Close the rear of a drone's pressure tube and bring all its leads in. Origin: the tube's end face on its axis, in millimetres aft and up.
- Tube: bore 91, 14 deep, 95 outside; M3 threads at radius 51.5, on the diagonals. Seals: two O-rings 87.5 x 2.
- Ten potted penetrators: M8, flange 14.5; their nuts, 11 across flats, are tightened inside by a spanner 15 across. The sensor and the relief valve have M8 x 1 threads and the same flange.
- Electronics tray: two M3 screws at x ±28.5, 11 below the axis, on a face 10 aft.
- Lower shell: two M3 screws from below at x ±27, 11 aft, on soles 41 below the axis.
- The leads bend behind the cap, so keep within 37 aft.

Outside pressure is 10 bar, 15 in the proof test; inside it may reach 0.7. Sea water. One each, 4,000 a year.

Twelve ports need a flat floor with room for spanners. They are at least 16.8 mm apart, so the 14.5 mm flanges clear each other by 2.3 mm. A cup 36 mm deep puts that floor behind the tray's end and gives the leads room to turn inside.

The floor is 6 mm thick and about 78 mm across. Simply supported, it sees 1.24 x 1 x 38.8²/6² = 52 MPa at 10 bar. The holes leave half the metal between them, so about 100 MPa, and 150 MPa in the proof test. Aluminium 6061-T6 carries that.

A cup with ears and feet would waste most of a billet, so it is forged with draft and machined only at its seats and ports. The 90.8 mm spigot has two grooves of 87.8 mm, which squeeze the O-rings by 20%. Ten ports are plain 8.2 mm holes for the nutted penetrators, and two are tapped. Two bosses inside meet the tray. The cap is anodised all over.

The model, in build123d:

```python
"""Rear cap."""

from math import cos, radians, sin, tan
from build123d import *

HULL_REAR = 62
HULL_OD = 95
SPIGOT_D = 90.8
SPIGOT_L = 13
SPIGOT_ID = 82
GROOVES = (-10.4, -5.2)
GROOVE_W = 2.7
GROOVE_D = 87.8
LOBE_R, LOBE_D, FLANGE_T, CUP_D = 51.5, 7.5, 5, 89
FOOT_X, FOOT_AT, FOOT_W, FOOT_L, FOOT_DROP = 27, 11, 7, 16, 41
CAP_L, CAP_D, CAP_FLOOR, FORGE_R = 36, 84, 6, 2.5
PORTS = dict(lamp=(17, 22), tether=(0, 22), front=(25.5, 7.5), middle=(8.5, 7.5), rear=(17, -7.5), tool=(0, -7.5), spare=(8.5, -22))  # x, height over the hull's axis
GLAND_THREAD = 8
LEAD_PORTS, PORT_CLEAR = ("tether", "tool", "lamp", "front", "middle", "rear"), 8.2  # plain holes for potted penetrators; the two spare ports are tapped M8 x 1
FOOT_HOLE = (3, 0.5, 6.6, 7.6)
TRAY_HOLE = (3, 0.5, 7, 8.5)
TRAY_END = 72
TRAY_SCREW = (28.5, -11)
SIDES = (1, -1)
FLIP = Rot(180, 0, 0)
LOBES = [(LOBE_R * cos(radians(a)), LOBE_R * sin(radians(a))) for a in (45, 135, 225, 315)]
PORT_SPOTS = {name: [(-s * x, y) for s in (SIDES if x else (1,))] for name, (x, y) in PORTS.items()}
LEAD_SPOTS = [spot for name in LEAD_PORTS for spot in PORT_SPOTS[name]]


def turned(*corners):
    """A solid of revolution about z from (radius, z) corners."""
    with BuildPart() as part:
        with BuildSketch(Plane.XZ):
            with BuildLine():
                Polyline(*corners, close=True)
            make_face()
        revolve(axis=Axis.Z)
    return part.part


def peg(d, z0, z1, x=0, y=0, draft=0):
    """An upright round feature, d across at z0, that widens toward z1 by the draft."""
    plane, h = Plane((x, y, z0), z_dir=(0, 0, z1 - z0)), abs(z1 - z0)
    return Solid.make_cone(d / 2, d / 2 + h * tan(radians(draft)), h, plane) if draft else Solid.make_cylinder(d / 2, h, plane)


def block(xs, ys, zs):
    return Solid.make_box(*(abs(b - a) for a, b in (xs, ys, zs)), Plane((min(xs), min(ys), min(zs))))


def rib(xs, ys, z0, z1, draft=0.6):
    """An upright wall of that plan at z0, that thickens toward z1 by the draft."""
    g = abs(z1 - z0) * tan(radians(draft))
    plans = [[(min(xs) - e, min(ys) - e, z), (max(xs) + e, min(ys) - e, z), (max(xs) + e, max(ys) + e, z), (min(xs) - e, max(ys) + e, z)] for e, z in ((0, z0), (g, z1))]
    return Solid.make_loft([Wire.make_polygon(p) for p in plans], ruled=True)


def drilled(d, depth):
    """A blind hole down from z = 0, with the drill's point."""
    return turned((0, 0), (d / 2, 0), (d / 2, -depth), (0, -depth - d / 2 / tan(radians(59))))


def tapped(d, pitch, depth, drill_depth):
    return peg(d, 0, -depth) + drilled(d - pitch, drill_depth)


def spigot_outline():
    """From the tip to the flange; two grooves for the O-rings."""
    r, corners = SPIGOT_D / 2, []
    for z in GROOVES:
        corners += [(r, z), (GROOVE_D / 2, z), (GROOVE_D / 2, z + GROOVE_W), (r, z + GROOVE_W)]
    return [(r - 0.5, -SPIGOT_L), (r, 1.4 - SPIGOT_L), *corners, (r, 0)]


def closure_flange(stock):
    """The flange with its four ears and two feet, as forged, with that stock on its seat."""
    with BuildPart() as flange:
        add(peg(HULL_OD, -stock, FLANGE_T, draft=-3))
        add([peg(LOBE_D, -stock, FLANGE_T, x, y, -3) for x, y in LOBES])
        with PolarLocations(0, 4, start_angle=45):
            add(rib((LOBE_R - 6, LOBE_R), (0.2 - LOBE_D / 2, LOBE_D / 2 - 0.2), -stock, FLANGE_T, -3))
        add([rib((s * FOOT_X - FOOT_W / 2, s * FOOT_X + FOOT_W / 2), (-FOOT_DROP - 1.4, -24), -stock, FOOT_L, -1.5) for s in SIDES])
    return flange.part


def closure_cuts():
    """The feet's soles and threads, and the ears' holes."""
    soles = [block((s * FOOT_X - 4, s * FOOT_X + 4), (-FOOT_DROP, -FOOT_DROP - 2), (-1, FOOT_L + 1)) for s in SIDES]
    threads = [Pos(s * FOOT_X, -FOOT_DROP, FOOT_AT) * Rot(90, 0, 0) * tapped(*FOOT_HOLE) for s in SIDES]
    return [*soles, *threads, *(peg(3.4, 0, FLANGE_T, x, y) for x, y in LOBES)]


def cap_room():
    seat = TRAY_END - HULL_REAR
    room = peg(SPIGOT_ID + 0.4, -SPIGOT_L - 2, CAP_L - CAP_FLOOR, draft=-3)
    bosses = [peg(6.4, seat, CAP_L, s * TRAY_SCREW[0], TRAY_SCREW[1], 3) + rib((s * TRAY_SCREW[0], s * 41), (TRAY_SCREW[1] - 2, TRAY_SCREW[1] + 2), seat, CAP_L, 3) for s in SIDES]
    return room.fillet(FORGE_R, room.edges().group_by(Axis.Z)[-1]).cut(*bosses)


def rear_cap_form(spigot, stock=0):
    with BuildPart() as cap:
        add(closure_flange(stock))
        add(spigot)
        add(turned((0, FLANGE_T), (CUP_D / 2, FLANGE_T), (CAP_D / 2, CAP_L - 1.5), (CAP_D / 2 - 1.5 - stock, CAP_L + stock), (0, CAP_L + stock)))
        add(cap_room(), mode=Mode.SUBTRACT)
    return cap.part


with BuildPart() as cap:
    add(rear_cap_form(turned((0, -SPIGOT_L), *spigot_outline(), (0, 0))))
    add(closure_cuts(), mode=Mode.SUBTRACT)
    add([peg(d, CAP_L, CAP_L - CAP_FLOOR, x, y) for d, spots in ((PORT_CLEAR, LEAD_SPOTS), (GLAND_THREAD, PORT_SPOTS["spare"])) for x, y in spots], mode=Mode.SUBTRACT)
    add([Pos(s * TRAY_SCREW[0], TRAY_SCREW[1], TRAY_END - HULL_REAR) * FLIP * tapped(*TRAY_HOLE) for s in SIDES], mode=Mode.SUBTRACT)

result = cap.part
```
